The front cover of a crawler robot's hull also serves as its load platform. 150 a year.

Datum: x from the middle; v along the slope, rearward from the roof's ridge.

- The hull's roof has an opening of 282 wide from v = -446 to -26, edged with soft foam 9 wide and 5 thick. The hull's sides are at x = ±167.5, and its front edge at v = -470.
- Six M6 rivet nuts, at x = ±157.5 and v = -23, -239 and -455, have heads 3.5 high. The cover bears on these.
- A neighbouring cover's lip lies over the rear edge from v = -17.3 to -7.3, with its underside 6 above the roof.
- Square tubes are welded underneath, inside the opening. The crosswise ones, 20 wide, are centred at v = -432, -239 and -46 and end at x = ±139. They carry 100 kg of payload, which the cover passes on to the heads, 13 across.
- Rain and dust, IP54. Hands touch its edges.
- The shop's deburring tumbler takes 300 mm.

The tubes carry the payload across the opening, and the cover only bridges the 12 to 16 mm from their ends to the heads. I take 2 mm sheet, with that strip to be proved in a load test. Stainless steel 304 welds to them and survives scratches from equipment standing on it. It is laser-cut and folded.

Resting on the 3.5 heads, it squeezes the 5 mm foam by 30%. A lip folded down each side reaches 13 below the sheet's underside and stands 1 mm off the hull, so rain drips past the joint. The rear edge ends at v = -11, 6 under the neighbour's lip, whose underside stays 0.5 above the sheet.

In front the sheet runs beyond the hull to a blunt point at v = -512 and shelters the front seam. The six screw holes are 6.6.

At 501 long it doesn't fit the tumbler, so its edges are broken by hand, on both faces, before painting.

The part in CadQuery (millimetres):

```python
"""Deck."""

import cadquery as cq

SHEET, BEND_R = 2, 2
HULL_IN = 165.5  # half width inside the walls
HULL_OUT = HULL_IN + SHEET
COVER_X, COVER_LIP = HULL_OUT + 1 + SHEET, 15
SCREW_X = 157.5
COVER_SCREWS = [(s * SCREW_X, -23 - 216 * k) for s in (-1, 1) for k in range(3)]
DECK_NOSE = [(COVER_X, -474), (89, -501), (0, -512)]
DECK_REAR = -11


def lipped(start, end):
    """A cover sheet with a lip down each side; its underside lies on z = 0."""
    inner_x, lip_z = COVER_X - SHEET, SHEET - COVER_LIP
    return (
        cq.Workplane("XZ", origin=(0, start, 0))
        .polyline([
            (COVER_X, lip_z), (COVER_X, SHEET), (-COVER_X, SHEET), (-COVER_X, lip_z),
            (-inner_x, lip_z), (-inner_x, 0), (inner_x, 0), (inner_x, lip_z),
        ])
        .close()
        .extrude(start - end)
        .edges("|Y").edges(">>Z[-2]").fillet(BEND_R)
        .edges("|Y").edges(">Z").fillet(BEND_R + SHEET)
    )


flat_x = COVER_X - SHEET - BEND_R
(_, corner), shoulder, tip = DECK_NOSE

nose = (
    cq.Workplane("XY")
    .polyline([(flat_x, corner), (-flat_x, corner), (-shoulder[0], shoulder[1]), tip, shoulder])
    .close()
    .extrude(SHEET)
    .edges("|Z").edges("<<Y[-2]").fillet(20)
    .edges("|Z").edges("<Y").fillet(10)
)
screws = cq.Workplane("XY").pushPoints(COVER_SCREWS).circle(3.3).extrude(SHEET)

result = lipped(corner, DECK_REAR).union(nose).cut(screws)
```
